In a pipette a Ø8 mm steel piston slides 13 mm through a stationary O-ring, 7.8 × 1.5 mm, and a bush is needed above the ring to hold it still, take up its wear and centre the piston. Measured from the gland's floor, the gland is Ø10.65 up to 2.9 mm, opens to Ø12.17 at 4.4 and reaches Ø12.4 at its mouth at 17; the bush starts at 1.4 and carries at 18 a return spring, Ø11.8 outside and Ø10.4 inside, which presses with 5 to 7 N. The spring is 56 mm long when free and pushes on a flange 52 mm above the piston's nose, and bush, spring and piston must lift out as one unit for 20 minutes at 121 °C; they meet vapour and splashes, and 20,000 sets are made yearly.

The spring's force can do the sealing work if it reaches the ring at a slant. The bush's lower face is a hollow cone, 30° from flat, so it presses the ring down and in against the piston. Its shoulder starts 0.6 mm clear, so it follows the ring as that wears.

The nose is Ø10.55 in the gland and the bore Ø8.1 round the piston: 0.05 mm a side at each, which centres the piston in the ring. Only the lowest 1.5 mm of the bore is a parallel guide; above it the bore opens with draft.

At the spring's seat a Ø10.46 spigot is 0.06 mm larger than the coil, so the end coil grips it. The spigot goes on to 5 mm above the seat. With the spring free, the piston's nose stands 4 mm above the seat, so it is still 1 mm inside the bush.

I injection mould it in PVDF, for autoclave and vapour.

CAD program (build123d, mm):

```python
"""Seal bush. Its nose slides in the gland and centres the piston there. The return spring presses the nose's hollow cone on the O-ring,
which holds the ring still and takes up its wear. Its origin is the nose's lower end, 1.4 mm above the gland's floor; the heights named _Z
count from the lower end of the pipette's tip cone."""

from math import radians, tan
from build123d import *

DRAFT = 0.52  # degrees, on long cores
SLOPE = tan(radians(DRAFT))
PISTON_D = 8
PISTON_Z = 104
GLAND_Z = 113
SPRING_Z = 131
PISTON_L = 54
FLANGE_H = 2
SPIGOT_H = 1.2
GLAND_D, GLAND_H, GLAND_GUIDE, GLAND_LEAD = 10.65, 1.4, 1.5, 1.5  # the ring is squeezed 12% and fills 84%
BUSH_D, BUSH_PLAY, BUSH_LAND, BUSH_ANGLE, BUSH_SPIGOT = 12.2, 0.05, 0.3, 30, 5
BUSH_Z = GLAND_Z + GLAND_H
FLANGE_Z = PISTON_Z + PISTON_L - FLANGE_H
RETURN_SPRING = 0.7, 11.8, 9.5, 56, FLANGE_Z - SPRING_Z
SPIGOT_D = RETURN_SPRING[1] - 2 * RETURN_SPRING[0] + 0.06  # the end coils grip piston and bush, so the three stay together


def section(*points):
    """A closed outline of (x or radius, z) in the middle plane; a third number rounds that corner."""
    face = Face(Wire.make_polygon([(x, 0, z) for x, z, *_ in points]))
    for x, z, radius in (point for point in points if len(point) == 3):
        face = face.fillet_2d(radius, face.vertices().sort_by_distance((x, 0, z))[:1])
    return face


bore, nose, spigot, seat = PISTON_D / 2 + BUSH_PLAY, GLAND_D / 2 - BUSH_PLAY, SPIGOT_D / 2, SPRING_Z - BUSH_Z
neck, top, hollow = GLAND_GUIDE + 0.5, seat + BUSH_SPIGOT, (nose - BUSH_LAND - bore) * tan(radians(BUSH_ANGLE))
body = neck + GLAND_LEAD
with BuildPart() as bush:
    revolve(section(
        (nose - BUSH_LAND, 0), (nose, 0), (nose, neck), (BUSH_D / 2 - (seat - body) * SLOPE, body), (BUSH_D / 2, seat),
        (spigot, seat), (spigot, seat + SPIGOT_H), (spigot - 0.2, top), (bore + (top - neck) * SLOPE, top), (bore, neck), (bore, hollow)), Axis.Z)

result = bush.part
```
